- Joins a lifting link to a moving steel block, and carries the wheel that guides the block.
- Datum: the block's side face. The block has a reamed 10 mm hole there, 17 mm deep before it meets a nut.
- Link: runs on a dry bush of 12 mm bore, between 0.1 and 9.1 mm from the datum.
- Guide wheel: a ball bearing 6000 (10 x 26 x 8 mm), between 10.1 and 18.1 mm, in a slotted guide.
- Load: 1.2 kN across the axle at the link's middle, 5.1 mm from the datum; some 50 N at the bearing.
- The link swings 28 degrees at each lift, for ten years.
- The bearing must come off for replacement.
- 2,400 a year.

Three fits on one short axle decide how it is made: turned from heat-treated 42CrMo4, then ground on all three seats so that they run true to each other.

- Spigot: 10.03 mm, 14 long, pressed into the block and 3 mm short of the nut.
- Journal: 11.96 mm, smooth for the dry bush, and 10.1 long, so its shoulder sets the bearing in line with the guide.
- Bearing seat: 10 mm, followed by a 9.6 mm groove for a circlip, which lets the bearing come off.

The link's 1.2 kN bends the axle most at the block's face: 1,200 N x 5.1 mm = 6.1 N m on a 10 mm section (98 mm³), or 62 MPa, low for this steel under repeated load. The whole axle is 35.1 mm long.

The model, in build123d:

```python
"""Stub axle."""

from build123d import *

LINK_T = 8
PIN_D = 12
PIN_PLAY = 0.04
PRESS = 0.03
DRY_BUSH_T = 1
PIN_END = 3
SPIGOT_D = 10
SEAT_W = 40
END_PLAY = 0.1
SHORT_Y = SEAT_W / 2 + END_PLAY + DRY_BUSH_T  # from the block's middle to the linkage's short links, which lie inside the long ones
LONG_Y = SHORT_Y + LINK_T + DRY_BUSH_T  # from the block's middle to the long links, one of which runs on this axle
GUIDE_Y = LONG_Y + LINK_T + 1
BLOCK_W = 2 * (LONG_Y - DRY_BUSH_T - END_PLAY)
STUB_DEPTH = 14
BEARING_BORE = 10
BEARING_W = 8


def lathed(*corners):
    """The half section (radius, z) of a round piece."""
    with BuildSketch(Plane.XZ) as half:
        Polygon(*corners, align=None)
    return half.sketch


def clip_end(radius, z, groove):
    """The half section of a pin's end from the shoulder of a DIN 471 groove at z."""
    return [(radius, z), (groove / 2, z), (groove / 2, z + 1.1), (radius, z + 1.1), (radius, z + PIN_END - 0.5), (radius - 0.5, z + PIN_END), (0, z + PIN_END)]


stock = 0

tight, r, seat, shoulder = (SPIGOT_D + PRESS) / 2 + stock, (PIN_D - PIN_PLAY) / 2 + stock, BEARING_BORE / 2 + stock, GUIDE_Y - BLOCK_W / 2
with BuildPart() as stub:
    revolve(lathed((0, -STUB_DEPTH), (tight - 0.5, -STUB_DEPTH), (tight, 0.5 - STUB_DEPTH), (tight, 0), (r, 0), (r, shoulder), (seat, shoulder), *clip_end(seat, shoulder + BEARING_W, 9.6)))

result = stub.part
```
